- Joins the two mesh side panels of a pool cleaner's filter bag along their front and top edge.
- Coordinates lie in the bag's middle plane: forward of its neck's axis, then height over the pool floor.
- The panels' edge runs through (38, 312), (37, 380), (32, 430), (22, 475), (10, 515), (−4, 545), then over the top from (−52, 590) to (−149, 592).
- At the lower end it meets the neck's hem, which stops at height 317. At the rear it meets the zipper's tape near −153.
- Both panels are stitched to it, one on each face.
- It must help the soft bag keep its outline, and stay below 650.
- Chlorinated water and sun; 100,000 a year.

A straight woven tape would pucker on this curve, so the binding is cut to shape from flat polyester tape cloth. A heated die does that in one stroke and melts the cut edges, which would otherwise fray, and the strip lies flat in the seam.

It is 11 mm wide. Along the front about 4 mm lie between the panels for the stitches, and some 7 mm stand outside as a firm edge. An outer edge through (19, 515) and (3, 549) would bow out, and leave only about 2.5 mm for the stitches near height 515 and 3 mm near 545. So it runs through (17.5, 515) and (2, 549), which gives about 3.9 mm at both. At 1 mm thick it is stiffer than the mesh and helps hold the outline.

The outer edge starts at (45, 317), on top of the hem, and sweeps up and back to (−153, 597), where the zipper takes over. That is the bag's highest point, well under 650.

The model, in build123d:

```python
"""Top binding."""

from functools import cache
from build123d import *

BINDING_T = 1
BINDING_W = 11
BAG_FRONT = [(45, 317), (44, 371), (40, 425), (30, 470), (17.5, 515), (2, 549), (-13, 573), (-35, 588), (-65, 595), (-106, 596), (-153, 597)]  # along the front, about 4 mm of the tape lie between the panels


def tape(points, width, z=-BINDING_T / 2):
    """A tape whose outer edge runs through the points, with the bag on its left."""
    edge = Edge.make_spline([Vector(x, y, z) for x, y in points])
    inner = Edge.make_spline([edge @ (k / 24) + (edge % (k / 24)).rotate(Axis.Z, 90) * width for k in range(25)])
    return Face(Wire([edge, Edge.make_line(edge @ 1, inner @ 1), inner, Edge.make_line(inner @ 0, edge @ 0)]))


@cache
def make_top_binding():
    with BuildPart() as part:
        extrude(tape(BAG_FRONT, BINDING_W), BINDING_T, dir=(0, 0, 1))
    return part.part


result = make_top_binding()
```
